The last gear of a servo turns the horn and tells the position sensor its angle. Height 0 is its driving pinion's lower end.
- Pinion (PBT-GF30): 12 teeth, module 0.5, 20°, shift +0.2, centres 11.0, up to 4.2; a 15 mm wheel above it. Ratio 12:32.
- Bearings: 5 × 9 × 2.5 from −2.2, on a fixed post; 6 × 10 × 3 from 7.1, in the case.
- Sensor shaft from below: 3 mm, flatted to 2.3 from 2.7 to 6.3; at neutral the flat faces the pinion.
- Horn: 25 serrations, 5.9 over 5.5, ending at 15.8; central 2.6 mm thread-forming screw.
- Fixed stops hang down to 4.8, from radius 5.3 outward; they must catch it 95° each side of neutral, 1.3 mm off the radius. Neutral points away from the pinion.
- Case wall 8.6 from the axis.
- 0.35 N m stall; 49 N sideways at 18.5.
- 50 °C, damp; 100,000 a year.

Teeth, journal and spline must run true to each other, so they are one moulding, formed in the same half of the mould. PA6-GF30 carries the load and doesn't run against its own kind in the PBT pinion.

The wheel has 32 teeth, 3.7 mm wide and 16.8 mm across, which clears the wall by 0.2 mm. A collar beneath holds the lower bearing's outer ring on crush ribs, mostly below the teeth. The upper bearing slides onto a 5.97 mm journal. There 49 N acting 9.9 mm higher gives about 24 MPa with the screw's pilot allowed for.

A funnel leads the sensor's shaft into a flatted socket, where three light ribs take up the play. About 2 mm of solid material parts that socket from the 2.2 mm screw pilot above. The stop lug is 2.6 mm wide, reaches 7 mm out and rises to 6.6, so it overlaps the stops by 1.8 mm.

CAD program (CadQuery, mm):

```python
"""Output gear. Wheel, stop lug, bearing journal and spline in one; at neutral the lug points to +y, away from the pinion.

Constants ending in _z count from the underside of the servo's case; the part is built from output_z, the brief's height 0.
"""

from math import acos, copysign, cos, pi, radians, sin, sqrt, tan
import cadquery as cq

draft_angle = 0.5
edge_r = 0.4
root_r = 0.3
lead_in = 0.3
crush, crush_r, crush_play = 0.1, 0.3, 0.04  # seats grip by fine ribs: tight over these and clear between them, on the diameter
meshes = [(0.3, (10, 53), (0.3, 0.23), (1.0, 0.95), 0.22, 1.0),
          (0.3, (11, 52), (0.55, 0.0), (0.9, 1.2), 0.22, 1.7),
          (0.4, (12, 36), (0.35, -0.3), (1.0, 1.0), 0.15, 2.4),
          (0.5, (12, 32), (0.2, -0.2), (1.0, 1.0), 0.1, 3.7)]
pressure_angle = 20
tip_clearance = 0.3
WHEEL = 1
modules, tooth_counts, shifts, addenda, backlashes, face_widths = zip(*meshes)
deck_z = 23.2
thrust_h = 0.3
gear_gap, end_play = 0.5, 0.2  # between wheels that pass, and of each gear along its axis: 0.3 is left however they float
gear1_z = deck_z + thrust_h
gear2_z = gear1_z + face_widths[0] + gear_gap
gear3_z = gear2_z + face_widths[1] + gear_gap
gears_top_z = gear3_z + face_widths[3] + gear_gap + face_widths[2]
upper_bearing, lower_bearing = (6, 10, 3), (5, 9, 2.5)  # MR106-2RS and MR95: rated 218 and 168 N static, and loaded with 113 and 83 N at stall
seat_ribs = 6
journal_l, journal_play = 2.8, 0.03  # the outer rings are pressed in and the inner ones slide on, so no press goes through the balls
upper_bearing_z, lower_bearing_z, output_z = gears_top_z + gear_gap, gear2_z, gear3_z
shoulder_d = 6.6
relief_h = 0.2
lower_relief_d = 7.6
collar_d, output_groove_radii, output_groove_h = 11.8, (4.0, 6.0), 1.7
spline_teeth, spline_root_d, spline_tip_d, spline_z, shaft_top_z = 25, 5.5, 5.9, 39.5, 43.0
horn_pilot_d = 2.2
horn_pilot_l = 7.0
lug_w = 2.6
lug_r = 7.0
pot_shaft_d, pot_flat, pot_flat_z, pot_tip_z = 3.0, 2.3, 29.9, 33.5
pot_rib_x, pot_rib_l, pot_grip, pot_funnel_d = 0.7, 2.4, 0.06, 3.6  # the gear's socket grips it lightly, by three ribs


def cone(z0, d0, z1, d1, at=(0, 0)):
    """A round feature about the upright through `at`, d0 across at height z0 and d1 at z1."""
    (low, d_low), (high, d_high) = sorted([(z0, d0), (z1, d1)])
    return (
        cq.Workplane("XZ")
        .polyline([(0, low), (d_low / 2, low), (d_high / 2, high), (0, high)])
        .close()
        .revolve(360, (0, 0, 0), (0, 1, 0))
        .translate((*at, 0))
    )


def boss(d, root_z, tip_z, angle=draft_angle):
    """A drafted post, d across at its tip."""
    return cone(tip_z, d, root_z, d + 2 * abs(tip_z - root_z) * tan(radians(angle)))


def bore(body, d, mouth_z, floor_z, chamfer_by=0.0, angle=0.0):
    """A hole, d across at its floor, with a lead-in at its mouth."""
    body = body.cut(boss(d, mouth_z, floor_z, angle))
    if chamfer_by:
        inward = chamfer_by if floor_z > mouth_z else -chamfer_by
        body = body.cut(cone(mouth_z, d + 2 * chamfer_by, mouth_z + 2 * inward, d - 2 * chamfer_by))
    return body


def crush_ribs(body, places, root_z, tip_z):
    """Round ribs, all but sunk in a seat's wall. They taper toward tip_z, where the mating part comes on."""
    knee_z = tip_z + copysign(lead_in, root_z - tip_z)
    for at in places:
        body = body.union(cone(root_z, 2 * crush_r, knee_z, 2 * crush_r, at))
        body = body.union(cone(knee_z, 2 * crush_r, tip_z, crush_r / 2, at))
    return body


def ring_seat(body, d, mouth_z, floor_z):
    """A bore for an outer ring that is d across, which rests on a narrow land along each rib."""
    places = [polar(d / 2 - crush + crush_r, 2 * pi * k / seat_ribs) for k in range(seat_ribs)]
    body = bore(body, d + crush_play, mouth_z, floor_z, lead_in)
    body = crush_ribs(body, places, floor_z, mouth_z + copysign(lead_in, floor_z - mouth_z))
    return bore(body, d - crush, mouth_z, floor_z)


def polar(r, angle):
    return r * cos(angle), r * sin(angle)


def gear_outline(mesh, member):
    """Involute teeth with rounded roots, the first on +x, of a mesh's pinion (member 0) or wheel (member 1)."""
    module, teeth, moved = modules[mesh], tooth_counts[mesh][member], shifts[mesh][member]
    addendum, dedendum = addenda[mesh][member], addenda[mesh][1 - member] + tip_clearance
    pressure, pitch_r = radians(pressure_angle), module * teeth / 2
    base, tip, root = pitch_r * cos(pressure), pitch_r + module * (addendum + moved), pitch_r - module * (dedendum - moved)
    foot = max(base, root + 0.2 * module)
    thickness = module * (pi / 2 + 2 * moved * tan(pressure) - backlashes[mesh] / 2)

    def half_angle(r):
        slope = acos(base / r)
        return thickness / (2 * pitch_r) + tan(pressure) - pressure - tan(slope) + slope

    flank, step = (foot, (foot + tip) / 2, tip), 2 * pi / teeth
    outline = cq.Workplane("XY").moveTo(*polar(foot, -half_angle(foot)))
    for centre in (k * step for k in range(teeth)):
        rising = [polar(r, centre - half_angle(r)) for r in flank]
        falling = [polar(r, centre + half_angle(r)) for r in reversed(flank)]
        outline = (
            outline.threePointArc(rising[1], rising[2])
            .lineTo(*falling[0])
            .threePointArc(falling[1], falling[2])
            .threePointArc(polar(root, centre + step / 2), polar(foot, centre + step - half_angle(foot)))
        )
    return outline.close()


def drafted_spline(z0, z1, play=0.0):
    """The 25 serrations, with a small land on each tip and in each root. They narrow by the draft from z0 to z1."""
    step = 2 * pi / spline_teeth
    tooth = [(spline_root_d, -0.4), (spline_tip_d, -0.1), (spline_tip_d, 0.1), (spline_root_d, 0.4)]
    low = [cq.Vector(*polar((d + play) / 2, (k + part) * step), z0) for k in range(spline_teeth) for d, part in tooth]
    count, rise, inset = len(low), cq.Vector(0, 0, z1 - z0), (z1 - z0) * tan(radians(draft_angle))

    # Each side moves inward by the same inset, and the corners stay sharp
    normals = [(low[(i + 1) % count] - low[i]).normalized().cross(cq.Vector(0, 0, 1)) for i in range(count)]
    high = [
        low[i] + rise - (normals[i - 1] + normals[i]) * (inset / (1 + normals[i - 1].dot(normals[i])))
        for i in range(count)
    ]
    sides = [[low[i - 1], low[i], high[i], high[i - 1]] for i in range(count)]
    faces = [cq.Face.makeFromWires(cq.Wire.makePolygon(points, close=True)) for points in [low, high, *sides]]
    return cq.Workplane(obj=cq.Solid.makeSolid(cq.Shell.makeShell(faces)))


def flatted_outline(z, play=0.0):
    """The D of the potentiometer's shaft, its flat toward -y."""
    r, flat_y = (pot_shaft_d + play) / 2, (pot_shaft_d - play) / 2 - pot_flat
    flat_x = sqrt(r**2 - flat_y**2)
    return (
        cq.Workplane("XY", origin=(0, 0, z))
        .moveTo(-flat_x, flat_y)
        .lineTo(flat_x, flat_y)
        .threePointArc((0, r), (-flat_x, flat_y))
        .close()
    )


foot, shoulder, spline, top = (z - output_z for z in (lower_bearing_z, upper_bearing_z - end_play, spline_z, shaft_top_z))
pocket, funnel, socket = foot + lower_bearing[2], pot_flat_z - output_z, pot_tip_z + 2 * end_play - output_z
flat_rib_y, round_rib_y = (pot_shaft_d + pot_grip) / 2 - pot_flat - crush_r, (pot_shaft_d - pot_grip) / 2 + crush_r
web, journal_d = face_widths[3] - output_groove_h, upper_bearing[0] - journal_play

groove_draft = output_groove_h * tan(radians(draft_angle))
groove = (
    cq.Workplane("XZ")
    .polyline([
        (output_groove_radii[0] + groove_draft, web),
        (output_groove_radii[1] - groove_draft, web),
        (output_groove_radii[1], face_widths[3]),
        (output_groove_radii[0], face_widths[3]),
    ])
    .close()
    .revolve(360, (0, 0, 0), (0, 1, 0))
    .faces("<Z")
    .edges()
    .fillet(edge_r)
)

lug_corner_y = sqrt(lug_r**2 - (lug_w / 2) ** 2)
lug = (
    cq.Workplane("XY", origin=(0, 0, web))
    .moveTo(-lug_w / 2, 0)
    .lineTo(lug_w / 2, 0)
    .lineTo(lug_w / 2, lug_corner_y)
    .threePointArc((0, lug_r), (-lug_w / 2, lug_corner_y))
    .close()
    .extrude(gears_top_z - output_z - web, taper=draft_angle)
)

serrations = drafted_spline(spline, top, crush_play / 4).intersect(
    cone(top, spline_root_d - lead_in, spline, spline_root_d - lead_in + 2 * (top - spline))
)

gear = (
    gear_outline(3, WHEEL)
    .extrude(face_widths[3])
    .cut(groove)
    .union(lug)
    .union(boss(shoulder_d, face_widths[3], shoulder))
    .union(cone(shoulder, journal_d, shoulder + journal_l, journal_d))
    .union(cone(shoulder + journal_l, journal_d, spline, spline_tip_d + crush_play / 2))
    .union(serrations)
)
gear = bore(gear, horn_pilot_d, top, top - horn_pilot_l, lead_in, draft_angle)

# Underneath: a collar that holds the lower bearing mostly below the teeth, and a funnel into the potentiometer's socket
gear = (
    gear.union(boss(collar_d, 0, foot))
    .edges("%CIRCLE")
    .filter(lambda edge: abs(edge.Center().z) < 0.001 and abs(2 * edge.radius() - collar_d) < 0.25)
    .fillet(root_r)
)
gear = ring_seat(gear, lower_bearing[1], foot, pocket)
gear = bore(gear, lower_relief_d, pocket, pocket + relief_h)
gear = bore(gear, pot_funnel_d, pocket + relief_h, funnel, lead_in, draft_angle)
gear = gear.cut(cone(funnel, pot_funnel_d, funnel + pot_funnel_d / 3, pot_funnel_d / 3))
gear = gear.cut(flatted_outline(funnel, crush_play).extrude(socket - funnel))
gear = crush_ribs(gear, [(-pot_rib_x, flat_rib_y), (pot_rib_x, flat_rib_y), (0, round_rib_y)], socket, socket - pot_rib_l)

result = gear
```
